- Brow, cheeks and chin of a show figure's head, framing a visor.
- Datum: the neck axis, at the floor of the dish that the chin turns in.
- Dish: flat to radius 119, then curving up with radius 58; it ends 24 high. The head turns 60°. The gap to the chin must stay between 3 and 5 mm at every angle, so that no finger gets in.
- Helmet: 312 wide; its flat front face, 62 forward of the axis, is 305 wide; its top is 147 high. A dome sits over the brow above that.
- Visor: 293 wide, from 32 to 153 high in the middle, flat back 82 forward. Its front is round about the neck, radius 176 at most.
- Glued to all three.
- Rain; children touch it.
- 20 a year.

A chin that keeps its gap while it turns must be round about the neck axis. So the whole front is cut from one round body, 178 mm in radius at its widest, and curves in below to 122 mm at the chin. There it stands 4 mm above the dish at any angle.

The same round leaves the rim 2 mm proud of the visor, which protects the visor's edge. The visor lies in a seat with 0.1 mm for glue, and 20 mm of foam stays behind it, so the face is one stiff piece with a wide flat back for the helmet.

The frame is 14 mm high at the middle of the brow and only about 7.6 mm wide at the temples, its most delicate place. Closed-cell EVA of 150 kg/m³ suits skin contact and rain. All of it is routed from the front in one set-up, then sealed and painted.

The part in build123d (millimetres):

```python
"""Face rim. Brow, cheeks and chin round the visor.

The z axis is the neck's, and -y is forward. Heights count from the ground: the dish's floor is at z = 838.
"""

from build123d import *

GLUE = 0.1
HELMET_X = 156
HELMET_SEAM = 985
FACE_Y, FACE_R, FACE_LAND = -62, 178, 4
BROW_Z = 1005
CHIN_Z = 842
JAW_X = 148
FACE_PROFILE = ((122, CHIN_Z), (160, 861), (FACE_R - 4, 886), (FACE_R, 945), (FACE_R - 3, 1010))  # radius about the neck, height
VISOR_X = 149
VISOR_Z = (870, 991)
VISOR_ENDS = (892, 973)
VISOR_BACK = -82


def at_y(y):
    """The upright plane (x, z) at that depth; it looks forward."""
    return Plane.XZ.offset(-y)


def face_ball(sunk=0):
    """The round of the face, which rim, visor and eyes are cut from."""
    points = [(r - sunk, z) for r, z in FACE_PROFILE]
    with BuildPart() as ball:
        with BuildSketch(Plane((0, 0, 0), x_dir=(0, 1, 0), z_dir=(1, 0, 0))):
            with BuildLine():
                Spline(*points)
                Polyline(points[-1], (0, points[-1][1]), (0, points[0][1]), points[0])
            make_face()
        revolve(axis=Axis.Z)
    return ball.part


def lens(half_width, ends, middle, waist, radii):
    """An outline with a bowed top and bottom: heights at its ends and its middle, half width at the lower ends."""
    with BuildSketch(mode=Mode.PRIVATE) as shape:
        with BuildLine():
            ThreePointArc((-waist, ends[0]), (0, middle[0]), (waist, ends[0]))
            Line((waist, ends[0]), (half_width, ends[1]))
            ThreePointArc((half_width, ends[1]), (0, middle[1]), (-half_width, ends[1]))
            Line((-half_width, ends[1]), (-waist, ends[0]))
        make_face()
        for height, radius in zip(ends, radii):
            if radius:
                fillet([v for v in shape.vertices() if abs(v.Y - height) < 0.01], radius)
    return shape.sketch


def rim_outline():
    """It runs out below the chin, which takes its shape from the round of the face."""
    return lens(HELMET_X, (CHIN_Z - 5, HELMET_SEAM), (CHIN_Z - 10, BROW_Z), JAW_X, (0, 0))


def visor_outline(play=0.0):
    shape = lens(VISOR_X, VISOR_ENDS, VISOR_Z, VISOR_X - 10, (34, 24))
    return offset(shape, play) if play else shape


with BuildPart() as rim:
    extrude(at_y(FACE_Y - FACE_LAND) * rim_outline(), 200, dir=(0, -1, 0))
    add(face_ball(), mode=Mode.INTERSECT)
    extrude(rim.faces().sort_by(Axis.Y)[-1], FACE_LAND, dir=(0, 1, 0))  # a square edge behind the jaw
    extrude(at_y(VISOR_BACK) * visor_outline(GLUE), 200, dir=(0, -1, 0), mode=Mode.SUBTRACT)

result = rim.part
```
